- Where it works: the two upright pivots of a light cable-carrying arm, under a wafer in a cleanroom. No loose grease is allowed.
- At each pivot a 1.5 mm aluminium link swings on a steel pin of 5.85 mm diameter. A plastic bush, pressed into the link from below, ends flush with the link's top.
- Above the link is a steel pin head, 13 mm across flats, at one pivot, and a flat boss of 13 mm diameter under a plastic drum at the other. The space between link and head or drum is 0.7 mm.
- The part must keep the link from rubbing on what is above it, and leave the joint free to turn.
- Load: 5 N at most along the pin.
- Motion: up to about 70° and back for each wafer, 100 wafers an hour.
- Needed: 80 a year.

With no grease allowed and the link turning against steel at one pivot, the part between them should be a plastic that slides dry. I choose acetal. At 80 a year the washers are turned and parted off from bar, with no tool to pay for.

The 0.7 mm space sets the thickness: 0.5 mm leaves 0.2 mm of end play, so the joint cannot bind. The bore is 6.4 mm, loose on the 5.85 mm pin, because the bush already guides the link sideways and the washer has only to stay in place.

The outside is 14 mm, which backs the whole of the drum's 13 mm boss and the head across its flats. Either bears on at least 100 mm², and 5 N over that is 0.05 MPa, very little for acetal. Both faces are plain, so the washer fits either way up and the same piece serves both pivots.

CAD program (build123d, mm):

```python
"""Thrust washer."""

from build123d import *

THRUST_T = 0.5
THRUST_D = 14
WASHER = {3: (3.2, 7, 0.5), 4: (4.3, 9, 0.8), 6: (6.4, 12, 1.6)}  # ISO 7089: bore, outside, thickness


def outline(points):
    """A polygon; a third figure rounds that corner."""
    with BuildSketch(mode=Mode.PRIVATE) as sketch:
        with BuildLine():
            Polyline(*[p[:2] for p in points], close=True)
        make_face()
        for p in points:
            if len(p) == 3:
                fillet(sketch.vertices().sort_by_distance((*p[:2], 0))[0], p[2])
    return sketch.sketch


def turn(profile, mode=Mode.ADD):
    """Revolves (diameter, z) points about z."""
    points = list(dict.fromkeys((d / 2, *rest) for d, *rest in profile))
    return revolve(Plane.XZ * outline(points), Axis.Z, mode=mode)


bore = WASHER[6][0]
outside = THRUST_D
height = THRUST_T

with BuildPart() as p:
    turn([(bore, 0), (outside, 0), (outside, height), (bore, height)])

result = p.part
```
